Job: give a crane a hold on a 1,400 kg rail cart when it is set on its track. There is one near each corner, reached with the side panel off.

Mates, measured outward from the main beam's web and down from the deck's underside:
1. web, 193 mm deep;
2. edge channel, 70 mm deep, whose flanges end 110 mm out;
3. on the cart's right side only, a cable in two push-in grommets for a 30 mm hole, one from each face, 65 mm out and 34 mm down.

The site's shackles have 28 mm pins. Slings leave outward and upward, below the edge channel. Assume that only two of the four points carry: 6.9 kN of weight each. The part also props the deck's edge and stays on the cart for good. Indoor use; 200 a year.

With the slings leaving under the edge channel, the eye has to sit low and away from the web. It is a 40 mm hole, 60 mm out and 145 mm down, which passes the 28 mm pin easily and leaves room for the shackle's ears beside the web.

The plate is 20 mm thick S235. At its lower outer corner, cut off at 45 degrees, 21 mm of steel remains round the eye. To pass under the edge channel's outer corner, 150 mm out and 70 mm down, a sling must rise at less than 40 degrees, so it pulls harder than the weight it bears: at 30 degrees, the flattest it may lie, 6.9 / sin 30 = 13.8 kN. It pulls toward the outer edge, where at least 30 mm of steel remains; even with only the cut corner's 21 mm, tearing out would mean 13,800 / (2 x 21 x 20) = 16 MPa of shear, so the thickness leaves much in reserve for a jerk.

The inner edge runs down the full 193 mm of the web for a long weld, and the top edge meets the deck, so the plate props the overhang too. Eye and cable hole are laser-cut with the outline.

CAD program (CadQuery, mm):

```python
"""Lifting plate."""

import cadquery as cq

WIDTH = 1500
HEIGHT = 470
DECK_T = 12
BAND = (70, 40, 5)  # channel: height, flange, wall
UNDER_DECK = HEIGHT - DECK_T
BEAM_X = 500
BEAM_W = 200
BEAM_Z = 245
FLANGE_T = 20
WEB_H = UNDER_DECK - BEAM_Z - FLANGE_T
BEAM_OUT = BEAM_X + BEAM_W / 2
LIFT_T = 20
HARNESS_X, HARNESS_Z, HARNESS_HOLE = 665, 424, 30

# points count outward from the web and upward from the deck's underside
edge = [(0, -WEB_H), (70, -WEB_H), (110, 40 - WEB_H)]
thickness = LIFT_T
eye = (60, -145)
way = (HARNESS_X - BEAM_OUT, HARNESS_Z - UNDER_DECK)

reach = WIDTH / 2 - BAND[1] - BEAM_OUT
result = (
    cq.Workplane("XY")
    .polyline([(0, 0), *edge, (reach, 0)])
    .close()
    .extrude(thickness)
    .faces(">Z")
    .workplane(origin=(0, 0, 0))
    .moveTo(*way)
    .hole(HARNESS_HOLE)
    .moveTo(*eye)
    .hole(2 * 20)
)
```
